A floor cart needs a screen along its left side that hides the frame and takes knocks from pallets. Measure from mid-length at the deck's underside, which is 494 mm above the floor. The screen hangs from the deck between two end plates 1,978 apart. Lifting arms 15 thick and 50 deep pass out through it at 500 each side of the middle, directly under the deck. Tyres of 400 diameter have their centres at the same two stations, 294 down; they stand inboard, must come off sideways, and two of the four on the cart rise by up to 16 on bad floors. Leave at least 250 above the floor for feet. The cart works indoors and in rain, and 60 are built a year.

This is one flat plate, so I laser it from 6 mm S235 and weld it to the deck and end plates. It fills the 1,978 between them and hangs 194 down, which leaves 300 above the floor.

The wheels have to pass out sideways, so each gets an arch of 220 radius about its own centre. That is 20 clear of the tyre, and 4 when the tyre has risen its full 16. The arches run into the lower edge through 60 mm radii, without corners to catch on.

The lifting arms pass through slots 15.5 wide and 50.3 deep, open at the top so that the plate can be slid on over them. Between slot and arch only 24 mm of plate remains, but the arm is welded in just there. The lower edge and the arches are broken by 0.5, because hands reach under them; the welded edges stay square.

CAD program (CadQuery, mm):

```python
"""Side skirt, drawn lying flat: X runs along the cart from mid-length, and Y up from the deck's underside."""

import cadquery as cq

SIDES = (-1, 1)  # toward the cart's two ends
DECK_Z = 500
PLATE = 6
UNDER = DECK_Z - PLATE
SKIRT_H = 194
SKIRT_Y = 995
INSIDE_Y = SKIRT_Y - PLATE
ARCH_R, ARCH_BLEND = 220, 60
THICK = 15  # lifting arms
LUG_ARM_H = 50
EDGE_BREAK = 0.5
AXLE_Y = 500
AXLE_Z = 200

arches = (
    cq.Workplane("XY")
    .pushPoints([(s * AXLE_Y, AXLE_Z - UNDER) for s in SIDES])
    .circle(ARCH_R)
    .extrude(PLATE)
)
slots = (
    cq.Workplane("XY")
    .pushPoints([(s * AXLE_Y, 0) for s in SIDES])
    .rect(THICK + 0.5, 2 * (LUG_ARM_H + 0.3))
    .extrude(PLATE)
)

skirt = (
    cq.Workplane("XY")
    .center(0, -SKIRT_H / 2)
    .rect(2 * INSIDE_Y, SKIRT_H)
    .extrude(PLATE)
    .cut(arches)
    .edges("|Z")
    .filter(lambda e: e.Center().y < 1 - SKIRT_H and abs(e.Center().x) < INSIDE_Y - 1)
    .fillet(ARCH_BLEND)
    .cut(slots)  # the lifting arms pass through
    .faces("|Z")
    .edges()
    .filter(lambda e: e.Center().y < -LUG_ARM_H - 1 and abs(e.Center().x) < INSIDE_Y - 1)
    .chamfer(EDGE_BREAK)  # the lower edge and its arches
)

result = skirt
```
